In a pool cleaner's debris bucket, two filter cartridges close the windows to the pump. Design the frame that holds the pleated pack; 30,000 a year.

Heights are from the window's sill, depths from the seat toward the debris.
- Window: 278 mm wide, 135 mm high. The frame can lean on strips beside and above it; below there is only a sill to stand on, 4.7 mm deep, from whose edge a wall drops 30 mm to the bucket's floor.
- The seat leans 3° toward the pump as it rises.
- Bucket walls: 294 mm apart.
- Upright guides at both ends face the seat, 22.4 mm away at the sill and 29.9 mm at height 119.
- Lid tabs press down at height 141.
- Pack: about 284 × 135 × 19 mm, pleats upright, glued in.

When the pack is blocked, the pump pulls it toward the window with up to 0.1 bar. The owner lifts the cartridge out and rinses it.

The frame has to seal on a leaning seat, slide easily and keep the pack out of the window. It is an ABS tray, 290 × 140 × 22 mm with 2.2 mm walls, injection moulded in one straight pull.

Its face toward the pump is 2.4 mm thick and cut into eight triangles. The 6 mm braces between them back up the folds.

The pleats carry the suction to the upper and lower rims. The lower rim has no seat along its length. It takes half of 0.01 MPa × 278 × 135 mm, so 188 N over 278 mm, or 6.5 N m. As a free beam 22 mm deep, with the face's 8 mm border as its flange, it sees about 29 MPa. That is acceptable for a blocked filter, but no more.

A free rim is too limp, though. With a section of 3000 mm⁴ and ABS at 2200 MPa it bows 5 × 188 × 278³ / (384 × 2200 × 3000), so about 8 mm, and takes the pack into the window with it. So six ribs, 2 mm thick and 40 mm apart, hang 4 mm down from the lower wall. They run from depth 5, which is 0.3 mm clear of the sill's edge, to the open rim, and the same straight pull frees them. A bevel leads them past the sill.

When the rim bows, the ribs bear on the wall below the sill. The folds start 2.4 mm behind the seat, so that wall may give 2 mm and no more. The bucket's designer is asked to hold it to that with 188 N along its top edge. The rim then bows 2.3 mm at most and sees about 8 MPa.

The gap to the guides widens upward. A wedge on each end grows with it and leaves about 0.15 mm of play, so the cartridge drops in loosely and is held to its seat at the bottom of its travel.

The part in CadQuery (millimetres):

```python
"""Cartridge frame, lying on its seat face: x along the window, y up from the frame's foot, z from the seat toward the debris."""

from math import radians, tan
import cadquery as cq

DRAFT = tan(radians(0.6))
SHUT_DRAFT = tan(radians(3))  # the lean of the bucket's seat
ROOT_R = 0.8
CARTRIDGE_X = 145
CARTRIDGE_H = 140
CARTRIDGE_T = 22


def plan(z, grow):
    """The frame's outline at height z, its corners rounded by 3, moved outward by grow."""
    core = cq.Workplane("XY", origin=(0, CARTRIDGE_H / 2, z)).rect(2 * CARTRIDGE_X - 6, CARTRIDGE_H - 6)
    return core.offset2D(3 + grow).val()


def fin(profile, at, t, wide, narrow):
    """An upright rib with this side view: t thick at the height wide, thinner toward narrow."""
    lean = DRAFT * abs(wide - narrow)
    taper = [(at - t / 2, wide), (at + t / 2, wide), (at + t / 2 - lean, narrow), (at - t / 2 + lean, narrow)]
    slab = cq.Workplane("XZ").polyline(taper).close().extrude(300, both=True)
    return cq.Workplane("YZ", origin=(at - t, 0, 0)).polyline(profile).close().extrude(2 * t).intersect(slab)


CARTRIDGE_LEAN = SHUT_DRAFT
WEDGE_FOOT = CARTRIDGE_T + 0.3
FRAME_WALL = 2.2
BRACE_T = 2.4
BRACE_W = 6
SILL_RIB_X = (20, 60, 100)  # ribs under the lower wall, on both sides of the middle
SILL_RIB_T = 2
SILL_RIB_H = 4
SILL_RIB_Z = 5  # they start just clear of the sill, which is 4.7 deep

x, h, edge = CARTRIDGE_X, CARTRIDGE_H, 8
block = cq.Solid.makeLoft([plan(0, -DRAFT * CARTRIDGE_T), plan(CARTRIDGE_T, 0)], True)
pocket = cq.Solid.makeLoft([plan(BRACE_T, -FRAME_WALL - DRAFT * CARTRIDGE_T), plan(CARTRIDGE_T, -FRAME_WALL)], True)
frame = cq.Workplane(obj=block).cut(cq.Workplane(obj=pocket))
frame = frame.faces("<Z[1]").edges().fillet(ROOT_R)

# Windows between the braces, their corners rounded by 1
corners = [(0, edge - 3), (x - edge + 3, edge - 3), (x - edge + 3, h - edge + 3), (0, h - edge + 3)]
middle = ((x - edge + 3) / 2, h / 2)
for a, b in zip(corners, corners[1:] + corners[:1]):
    window = (
        cq.Workplane("XY", origin=(0, 0, -1))
        .polyline([a, b, middle])
        .close()
        .offset2D(-BRACE_W / 2 - 1)
        .offset2D(1)
        .extrude(BRACE_T + 2)
    )
    frame = frame.cut(window).cut(window.mirror("YZ"))


def depth(up):
    return WEDGE_FOOT + (CARTRIDGE_LEAN + DRAFT) * up


root = CARTRIDGE_T - 0.5
wedge = fin(
    [(4, root), (h - 4, root), (h - 8, depth(h - 8)), (6, depth(6))],
    x - FRAME_WALL / 2, FRAME_WALL - 0.2, root, depth(h),
)
frame = frame.union(wedge).union(wedge.mirror("YZ"))

# Ribs that bear on the wall below the sill when the rim bows; a bevel leads them past its edge
sill_rib = [
    (1, SILL_RIB_Z),
    (1 - SILL_RIB_H, SILL_RIB_Z),
    (0.2 - SILL_RIB_H, SILL_RIB_Z + 1),
    (-SILL_RIB_H, CARTRIDGE_T),
    (1, CARTRIDGE_T),
]
for at in SILL_RIB_X:
    rib = fin(sill_rib, at, SILL_RIB_T, CARTRIDGE_T, SILL_RIB_Z - 1)
    frame = frame.union(rib).union(rib.mirror("YZ"))

result = frame
```
